One of the robot's wrist castings is an elbow of two 88 mm round legs, with its outer corner cut off flat. That flat has an opening onto the gears. Close it with something thin that comes off easily when the gears want grease.

From the flat's centre, with x along its length: the flat is about 114 long and 88 wide, narrowing to the ends as an oval does. The opening is about 78 × 62. Eight M3 threads, 5 deep, are at (±44.0, ±14.4) and (±15.3, ±34.6). Nothing may overhang the flat, because hoses sweep past. Inside there is clean air at a few millibar; outside, solvent mist. It carries no other load. We build 50 robots a year, with one such opening each.

With almost no load, a flat sheet is enough. I use 2 mm 5052 aluminium, laser-cut, tumbled and painted. It is light, which suits a part at the end of a fast arm.

The outline is a plain ellipse, 112 × 85 mm. It lies inside the flat's edge by 1.2 mm at the ends, 1.4 mm at the sides and 0.4 mm at the closest, in between. The holes let the lid shift by only 0.2 mm, so no corner stands out to catch a hose. Round the 78 × 62 opening it leaves a sealing band of more than 10 mm.

Eight 3.4 mm holes match the M3 threads. Their pattern is the same about both middle lines, so the lid goes on either way round and either face up. The holes lie outside the opening, with an unbroken band of lid between them and the gears, and sealant there keeps the air in.

CAD program (build123d, mm):

```python
"""J5 lid."""

from math import cos, radians, sin, sqrt
from build123d import *

CLEAR = {3: 3.4, 4: 4.5, 5: 5.5, 6: 6.6, 8: 9, 10: 11, 12: 13.5, 16: 17.5}


def polar(r, angle):
    return r * cos(radians(angle)), r * sin(radians(angle))


def circle_of(d, count, start=0):
    return [polar(d / 2, start + 360 * k / count) for k in range(count)]


def corners(x, y):
    return [(x, y), (-x, y), (-x, -y), (x, -y)]


BEND_1 = dict(d=88, leg=48, room=62, spigot=72, bolts=circle_of(81, 8, 22.5), lid=37.5)
MITRE = 5
MITRE_LID_T = 2
HERE = Location()


def rounds(points, d, z0, z1, on=HERE, mode=Mode.ADD):
    with Locations([on * Pos(x, y, (z0 + z1) / 2) for x, y in points]):
        Cylinder(d / 2, abs(z1 - z0), mode=mode)


def holes(points, d, z0, z1, on=HERE):
    rounds(points, d, z0, z1, on, Mode.SUBTRACT)


def lid_screws(bend):
    return [at for x, y in circle_of(2 * bend["lid"], 8, 22.5)[:2] for at in corners(round(x * sqrt(2) - MITRE, 1), round(y, 1))]


bend = BEND_1

with BuildPart() as p:
    with BuildSketch():
        Ellipse(round(bend["d"] / sqrt(2) - MITRE - 1), bend["d"] / 2 - 1.5)
    extrude(amount=MITRE_LID_T)
    holes(lid_screws(bend), CLEAR[3], 0, MITRE_LID_T)

result = p.part
```
